This part is the floor and arms of a 250 g racing drone, and carries everything else. Measured from the midpoint of the four motors, with x to the rear, the motor centres lie at x ±66.3, y ±44.7 mm; each motor has four M2 holes on a 9 or 12 mm circle and a shaft end up to 4.5 mm across. Circuit boards need a 20 mm square of M3 holes centred at x 4, and four 5 mm posts stand at x -31.8, y ±9.8 and x 31, y ±5.25, each held by an M3 screw from below. Each motor lifts 2.9 N, and a crash puts 200 N on one of them in free flight. It must stay within 180 x 125 mm and be as light as those loads allow; 1,000 are needed a year, from a shop that can't cut carbon sheet.

The crash sets the section, and mass argues against every extra millimetre. With carbon excluded, I choose woven glass and epoxy, FR4, 3.2 mm thick, routed in one piece so that no arm joint adds screws.

The arms are 8 mm wide. Over a lever of 44 mm, thrust stresses them to only 2.9 x 44 / (8 x 3.2² / 6) = 9 MPa. For the 200 N knock I estimate breakage at about 214 N in free flight, so a first article must be broken to prove it. The outline is cut at 45 degrees to the weave, which puts the fibres within 9 degrees of the arms. Radii of 6 and 8 mm ease the roots where the arms bend most.

Three radial slots per pad, 2.2 mm wide, serve both bolt circles. Leaving out the fourth keeps one edge of the arm whole. A 4.8 mm hole clears the shaft.

A long central opening saves mass and leaves two rails, 8.6 mm wide at the waist, which carry the board holes. All inside corners suit a 2 mm cutter.

The model, in FreeCAD:

```python
"""Bottom plate."""

import math
import FreeCAD as App
import Part
from FreeCAD import Vector

SCREW_HOLE = 3.2  # close clearance for M3
FRONT_POST_X, FRONT_POST_Y = -31.8, 9.8
REAR_POST_X, REAR_POST_Y = 31, 5.25
POSTS = [(x, side * y) for x, y in ((FRONT_POST_X, FRONT_POST_Y), (REAR_POST_X, REAR_POST_Y)) for side in (-1, 1)]
BOTTOM_T = 3.2
DIAGONAL, DIAGONAL_ANGLE = 160, 34
MOTOR_X = DIAGONAL / 2 * math.cos(math.radians(DIAGONAL_ANGLE))
MOTOR_Y = DIAGONAL / 2 * math.sin(math.radians(DIAGONAL_ANGLE))
FRONT, REAR = -1, 1
ARM_ANGLE, ARM_W = 36, 8
SHAFT_HOLE = 4.8  # clears the motor's shaft end and clip
BOLT_CIRCLES = (9, 12)  # the M2 motor patterns of the 11xx to 14xx classes
SLOT_W = 2.2  # clearance for M2
SLOT_ANGLES = (-45, 45, 135)  # no fourth slot: the arm's plain edge stays whole
PAD = [(-9.6, ARM_W / 2, 9), (-4, 7.8, 2), (0.3, 5.2, 5), (4.7, 7.7, 2.5), (11.5, 3.5, 30), (19.2, 0, 1.3),
       (11.5, -3.5, 30), (4.7, -7.7, 2.5), (-8.5, -ARM_W / 2, 70)]
PAD_WINDOW = [(6.2, -3.6, 1.5), (14.6, 0, 1), (6.2, 3.6, 1.5)]
FRONT_EAR_TIP = (-41.4, 10, 0.3)
REAR_EAR_TIP = (39.3, 5.4, 0.8)
REAR_EAR_HEEL = (32.7, 9.1, 7)
REAR_NOTCH = (29.2, 0, 1.7)
WAIST_Y, FRONT_BLEND_R, REAR_BLEND_R = 14.3, 45, 35
CORNER_R = 1.2
FRONT_ROOT_X, REAR_ROOT_X = -34, 30.5  # where the arms turn in to the ears
FRONT_ROOT_R, REAR_ROOT_R = 6, 8  # the arms bend most here
FRONT_EAR_ROOT = (-32.8, 12.7, CORNER_R)
REAR_EAR_ROOT = (29.2, REAR_EAR_HEEL[1], CORNER_R)
BOTTOM_NOTCH = (-26.5, 4.7, 4)  # the crossbar under the camera
OPENING_Y = 5.7
OPENING_FRONT = (-22, 9.3, 2)
OPENING = [(19.6, OPENING_Y, CORNER_R), (-6.5, OPENING_Y, 40), OPENING_FRONT]
STACK_X, STACK_PITCH = 4, 20  # 20 x 20 flight stack, M3 or grommeted M2


def outline(corners):
    """A closed outline with each corner rounded by its own radius."""
    points = [Vector(x, y, 0) for x, y, _ in corners]
    arcs = []
    for i, (_, _, radius) in enumerate(corners):
        corner = points[i]
        back = (points[i - 1] - corner).normalize()
        ahead = (points[(i + 1) % len(points)] - corner).normalize()
        half_angle = back.getAngle(ahead) / 2
        setback = radius / math.tan(half_angle)
        middle = corner + (back + ahead).normalize() * (radius / math.sin(half_angle) - radius)
        arcs.append((corner + back * setback, middle, corner + ahead * setback))
    edges = []
    for i, (start, middle, end) in enumerate(arcs):
        edges.append(Part.Arc(start, middle, end).toShape())
        edges.append(Part.LineSegment(end, arcs[(i + 1) % len(arcs)][0]).toShape())
    return Part.Face(Part.Wire(edges))


def mirrored(corners):
    """The same corners on the other side of the centre line, in the order that carries the outline on."""
    return [(x, -y, radius) for x, y, radius in reversed(corners)]


def on_arm(corners, end):
    """Corners of the motor pad, laid on the right front or right rear arm."""
    c, s = math.cos(math.radians(ARM_ANGLE)), math.sin(math.radians(ARM_ANGLE))
    return [(end * (MOTOR_X + u * c - v * s), MOTOR_Y + u * s + v * c, radius) for u, v, radius in corners]


def arm_blend(end, radius):
    """Where an arm's flank runs into the waist."""
    (x, y, _), = on_arm(PAD[:1], REAR)
    return end * (x - (y - WAIST_Y) / math.tan(math.radians(ARM_ANGLE))), WAIST_Y, radius


def arm_root(root_x, radius):
    """Where an arm's other edge meets an ear."""
    (x, y, _), = on_arm(PAD[-1:], REAR)
    return root_x, y - (x - abs(root_x)) * math.tan(math.radians(ARM_ANGLE)), radius


def slot(start, end, width):
    """A slot along x between two end centres."""
    r = width / 2
    return Part.Face(Part.Wire([
        Part.LineSegment(Vector(start, -r, 0), Vector(end, -r, 0)).toShape(),
        Part.Arc(Vector(end, -r, 0), Vector(end + r, 0, 0), Vector(end, r, 0)).toShape(),
        Part.LineSegment(Vector(end, r, 0), Vector(start, r, 0)).toShape(),
        Part.Arc(Vector(start, r, 0), Vector(start - r, 0, 0), Vector(start, -r, 0)).toShape(),
    ]))


half = [REAR_EAR_TIP, REAR_EAR_HEEL, REAR_EAR_ROOT, arm_root(REAR_ROOT_X, REAR_ROOT_R), *on_arm(PAD[::-1], REAR),
        arm_blend(REAR, REAR_BLEND_R), arm_blend(FRONT, FRONT_BLEND_R),
        *on_arm(PAD, FRONT), arm_root(FRONT_ROOT_X, FRONT_ROOT_R), FRONT_EAR_ROOT, FRONT_EAR_TIP, BOTTOM_NOTCH]
inner, outer = (d / 2 for d in BOLT_CIRCLES)
up = Vector(0, 0, BOTTOM_T)
plate = outline([REAR_NOTCH, *half, *mirrored(half)]).extrude(up)
cuts = [outline(OPENING + mirrored(OPENING)).extrude(up)]

# One motor pad, mirrored to the four arms
axis = Vector(0, 0, 1)
window = outline(PAD_WINDOW).extrude(up)
bolt_slot = slot(inner, outer, SLOT_W).extrude(up)
for end in (FRONT, REAR):
    for side in (-1, 1):
        hand = end * side  # -1 where the pad is a mirror image
        turn = hand * ARM_ANGLE + (180 if end == FRONT else 0)
        centre = Vector(end * MOTOR_X, side * MOTOR_Y, 0)
        cuts.append(Part.makeCylinder(SHAFT_HOLE / 2, BOTTOM_T, centre))
        cuts.append(window.transformed(App.Placement(centre, App.Rotation(axis, turn)).toMatrix()))
        for angle in SLOT_ANGLES:
            place = App.Placement(centre, App.Rotation(axis, turn + hand * angle))
            cuts.append(bolt_slot.transformed(place.toMatrix()))

stack = [(STACK_X + i * STACK_PITCH / 2, j * STACK_PITCH / 2) for i in (-1, 1) for j in (-1, 1)]
for x, y in stack + POSTS:
    cuts.append(Part.makeCylinder(SCREW_HOLE / 2, BOTTOM_T, Vector(x, y, 0)))

result = plate.cut(cuts)
Part.show(result)
```
